A toy quadcopter's battery has to slide in from the tail, click home and come out by thumb, 100,000 packs a year. With x forward from the body's centre and z up from the ground (mm), the bay has guides 37.2 apart, a floor at z 8.55, a stop at x 8.6, bevelled keys 1.65 high at 45° along the floor's corners at the mouth, and a tail at x −74; a lid closes the pack from z 21.3. The pack holds a soft cell 60 x 34 x 10, its long edges rounded by 2, with a 2 mm circuit at its front end, which needs 1.5 above it to swell, and a charge board 34.2 x 10.8 x 0.8 standing across at x 2.8 with a USB socket at its left end; two blades 5 apart reach in at the nose, centred at z 17. The 1.05 thick belly has a catch edge at x −66.55 with an opening 4 long and 10.2 wide ahead of it and a 5.2 wide slot behind it, out to the belly's end at x −69.

A soft cell must not be pinched, so it is taped to a plain floor in a room about 63 mm long, closed by a bulkhead behind and two short ones in front. The floor's inside is at z 9.7, which leaves 1.6 mm over the cell for swelling. The charge board stands ahead of it, and notches in the nose and left side let in the blades and the USB plug.

The case is 36.9 mm wide, moulded in ABS with walls of 1.0 to 1.1 mm. Its lower edges are bevelled by 1.6 mm. They pass the keys at the mouth, while an upside-down pack does not.

The latch is a tongue across the tail, 1.5 mm thick, with a 0.9 mm barb. Pressed at its nub 15 mm from the root, it must bend about 1.4 mm there to free the barb: 1.5 x 1.5 x 1.4 / 15² = 1.4 % strain, which ABS should stand for occasional changes.

The part in CadQuery (millimetres):

```python
"""Battery case. It slides in from the tail. The cell is taped to its plain floor between its bulkheads, with the charge board before and the latch behind them"""

import math
import cadquery as cq

THIN = 1.0  # the case's floor and nose
DRAFT = 0.6
LEAD_IN = 0.4  # chamfer round the nub's end
SEAM = 22.5  # the body's lower shell ends at this height
TAIL, HALF_WIDTH = -74, 27
TAIL_BOW, TAIL_CORNER = 260, 10
BELLY, BELLY_EDGE = 7.5, 5.5
CELL = (60, 34, 10)
CELL_X = -31
CELL_GUARD = 2
PACK_FRONT, PACK_HALF, PACK_Z, PACK_SIDE = 8.6, 18.45, (8.7, 21.3), 1.1  # 1.6 is free over the cell, for it to swell
PACK_NOSE = 1.1
PACK_BEVEL = 1.6
CELL_ROOM = (CELL_X - CELL[0] / 2 - 0.3, CELL_X + CELL[0] / 2 + CELL_GUARD + 0.3)
LATCH_ROOT = -15
LATCH_HALF = 4.6
LATCH_LENGTH = 7.1
LATCH_THICK = 1.5
SLIT = 0.8
LATCH_FRONT = CELL_ROOM[0] - THIN - SLIT
BARB_X = -66.4
BARB = 0.9
NUB = (2.6, 4.4, 3)
CHARGER = (34.2, 10.8, 0.8)
CHARGER_X = 2.8
CHARGER_Z = 15.8
USB = (7.5, 5, 2.5)
CONTACT_Z = 17


def lean(height, angle=DRAFT):
    return abs(height) * math.tan(math.radians(angle))


def rib(x0, x1, y0, y1, root, tip, draft=DRAFT):
    """A straight-sided feature with these sides at its root, drafted toward its tip."""
    length, width, inward = abs(x1 - x0), abs(y1 - y0), lean(tip - root, draft)
    return (
        cq.Workplane("XY", origin=((x0 + x1) / 2, (y0 + y1) / 2, root))
        .rect(length, width)
        .workplane(offset=tip - root)
        .rect(length - 2 * inward, width - 2 * inward)
        .loft(ruled=True)
    )


def plan(inset, z):
    """The body's outline from the tail to just before the pack."""
    half, front = HALF_WIDTH - inset, PACK_FRONT + 5
    back = TAIL + TAIL_BOW - math.sqrt((TAIL_BOW - inset) ** 2 - half**2)
    outline = (
        cq.Workplane("XY", origin=(0, 0, z))
        .moveTo(front, -half)
        .lineTo(front, half)
        .lineTo(back, half)
        .threePointArc((TAIL + inset, 0), (back, -half))
        .close()
        .val()
    )
    return outline.fillet2D(TAIL_CORNER - inset, [v for v in outline.Vertices() if v.X < 0])


def hull(inset=0.0):
    """The body below the seam, so far inside its skin."""
    bottom = BELLY + inset
    body = cq.Solid.makeLoft([plan(inset + lean(SEAM - bottom), bottom), plan(inset, SEAM)], True)
    return cq.Workplane(obj=body).faces("<Z").edges("not >X").fillet(BELLY_EDGE - inset)


def pack_plan(inset):
    """The pack's outline, with a lead-in at each corner of its nose."""
    front, half, nose = PACK_FRONT + 0.1 - inset, PACK_HALF - inset * PACK_SIDE / THIN, PACK_NOSE - 0.6 * inset
    return [(TAIL - 2, -half), (front - nose, -half), (front, nose - half), (front, half - nose), (front - nose, half), (TAIL - 2, half)]


def pack(inset):
    """The case, so far inside its skin. Its bevelled lower edges key it, and lead its nose in."""
    side, floor = inset * PACK_SIDE / THIN, PACK_Z[0] + inset
    front, half = PACK_FRONT - inset - (PACK_NOSE - 0.6 * inset), PACK_HALF - 0.1 - side - (PACK_BEVEL - 0.6 * inset)
    case = (
        cq.Workplane("XY", origin=(0, 0, PACK_Z[1]))
        .polyline(pack_plan(inset))
        .close()
        .extrude(floor - PACK_Z[1], taper=DRAFT)
    )
    bevel = ((-1, -1), (3, 3), (3, -1))
    for s in (1, -1):
        case = case.cut(
            cq.Workplane("YZ", origin=(TAIL - 3, 0, 0))
            .polyline([(s * (half + y), floor + z) for y, z in bevel])
            .close()
            .extrude(PACK_FRONT - TAIL + 5)
        )
    case = case.cut(
        cq.Workplane("XZ")
        .polyline([(front + x, floor + z) for x, z in bevel])
        .close()
        .extrude(HALF_WIDTH, both=True)
    )
    return case.intersect(hull(side))


def pack_notches():
    """For the header's blades in the nose, and for the charging lead in the left side."""
    x = CHARGER_X + CHARGER[2]
    return [rib(PACK_FRONT - 2, PACK_FRONT + 1, -4, 4, CONTACT_Z - 2.5, SEAM, -DRAFT),
            rib(x - 0.15, x + USB[2] + 0.35, PACK_HALF - 2, PACK_HALF + 1, CHARGER_Z - USB[0] / 2 - 0.3, SEAM, -DRAFT)]


floor, (back, front) = PACK_Z[0] + THIN, CELL_ROOM
case = pack(0).cut(pack(THIN))
inside = rib(back - THIN, back, -PACK_HALF, PACK_HALF, PACK_Z[1], PACK_Z[0], -DRAFT)
for s in (1, -1):
    inside = inside.union(rib(front + 0.3, CHARGER_X - 0.05, s * 5, s * PACK_HALF, PACK_Z[0], PACK_Z[1]))
    inside = inside.union(rib(CHARGER_X - 0.5, CHARGER_X + 2, s * 6, s * 7.2, PACK_Z[0], CHARGER_Z - CHARGER[1] / 2, 0))
case = case.union(inside.intersect(pack(THIN / 2)))
for notch in pack_notches():
    case = case.cut(notch)

# The tongue, whose barb clicks into the belly; a thumb presses its nub and draws the pack out by it
rear = LATCH_FRONT - LATCH_LENGTH
case = case.union(rib(rear, LATCH_FRONT, LATCH_ROOT - 1.5, LATCH_HALF, floor - 0.2, PACK_Z[0] + LATCH_THICK, 0))
root = cq.Workplane("XY", origin=((rear + LATCH_FRONT) / 2, LATCH_ROOT, BELLY))
depth = floor - BELLY + 1.5
slit = root.box(
    LATCH_LENGTH + 2 * SLIT - 0.3, LATCH_HALF - LATCH_ROOT + SLIT, depth, centered=(True, False, False)
).cut(root.box(LATCH_LENGTH - 0.3, LATCH_HALF - LATCH_ROOT, depth, centered=(True, False, False)))
case = case.cut(slit)
barb = (
    cq.Workplane("XZ")
    .polyline([(BARB_X, PACK_Z[0]), (BARB_X, PACK_Z[0] - BARB), (BARB_X + 0.5, PACK_Z[0] - BARB), (LATCH_FRONT - 0.2, PACK_Z[0])])
    .close()
    .extrude(LATCH_HALF, both=True)
)
nub = (
    rib(BARB_X + 0.3, BARB_X + 0.3 + NUB[0], -NUB[1] / 2, NUB[1] / 2, PACK_Z[0], BELLY - NUB[2])
    .faces("<Z")
    .edges()
    .chamfer(LEAD_IN)
)
case = case.union(barb).union(nub)

result = case
```
